One pushrod has to tilt two steering rings together, one on each side of a submarine's stern.

- Datum: midway between the two ring pins; y points forward.
- The rings' inboard faces are at x = ±32. Each holds a shoulder screw, 3.5 mm across with a 3 mm shoulder.
- The stern plate stands from y = 11 to 20. It has a slot for each side, 3.2 mm wide and 8.6 mm high, centred at x = ±30.95.
- The pushrod's coupler lies on the centreline. It has a 3 mm spigot, 1.5 mm long, and its screw is turned from above.
- A rocking link overhead reaches to y = 51 on the centreline; at full lock its ends swing to about y = 62.
- The pins travel 4.8 mm fore and aft each way.
- Force: 5 N in use, 20 N at most.
- Pool water; 60 a year.

A fork with two arms and a cross web is a bent strip. I laser-cut it from 1.5 mm brass, which bends without cracking, stands short spells in pool water and takes solder for the coupler.

It measures 63.4 mm over the arms, so each has 0.3 mm beside its ring. The strip is 6 mm high and passes the stern plate's slots with 0.85 mm at each side. The arms end round, with 3.6 mm eyes on the 3.5 mm shoulders.

The web's front face lies at y = 59, ahead of the overhead link on the centreline, so a key reaches the coupler's screw from above. Its 3.1 mm centre hole takes the spigot. The inside bend radius is 1.5 mm, equal to the thickness. The holes are made after bending, so the two eyes share one axis whatever the bends do.

The part in FreeCAD (millimetres):

```python
"""Pitch yoke. Origin: midway between its two eyes."""

import FreeCAD as App
import Part
from FreeCAD import Vector

JET_X = 51
GIMBAL_Y = -2
GIMBAL = (38, 36)
SHOULDER = (3.5, 3)
END_FLOAT = 0.3
YOKE_T, YOKE_H, YOKE_Y, YOKE_R = 1.5, 6, 57, 1.5  # YOKE_Y: front face of the web in the boat's coordinates, as GIMBAL_Y is; from the eyes it lies at y = 59
YOKE_HALF = JET_X - GIMBAL[0] / 2 - END_FLOAT
COUPLER = (8, 13, 3)
X = Vector(1, 0, 0)
Y = Vector(0, 1, 0)


def rounded_block(half, front, length, radius):
    """A block reaching back from y = front, its two front corners rounded."""
    block = Part.makeBox(2 * half, length, 2 * YOKE_H, Vector(-half, front - length, -YOKE_H))
    corners = [e for e in block.Edges
               if abs(e.CenterOfMass.z) < 1e-4 and abs(e.CenterOfMass.y - front) < 1e-4]
    return block.makeFillet(radius, corners)


YOKE_EYE, YOKE_HOLE = SHOULDER[0] + 0.1, COUPLER[2] + 0.1

web = YOKE_Y - GIMBAL_Y
yoke = rounded_block(YOKE_HALF, web, 2 * web, YOKE_R + YOKE_T)
yoke = yoke.cut(rounded_block(YOKE_HALF - YOKE_T, web - YOKE_T, 3 * web, YOKE_R))

# Side profile: round ends about the eyes, open past the web
x0 = -(YOKE_HALF + 1)
r = YOKE_H / 2
end = Part.Arc(Vector(x0, 0, r), Vector(x0, -r, 0), Vector(x0, 0, -r)).toShape()
sides = Part.makePolygon([
    Vector(x0, 0, -r),
    Vector(x0, web + 1, -r),
    Vector(x0, web + 1, r),
    Vector(x0, 0, r),
])
profile = Part.Face(Part.Wire([end] + sides.Edges))
side = profile.extrude(X * (-2 * x0))
yoke = yoke.common(side)

yoke = yoke.cut(Part.makeCylinder(YOKE_EYE / 2, -2 * x0, Vector(x0, 0, 0), X))
yoke = yoke.cut(Part.makeCylinder(YOKE_HOLE / 2, 3 * YOKE_T, Vector(0, web - 2 * YOKE_T, 0), Y))

result = yoke.removeSplitter()
Part.show(result)
```
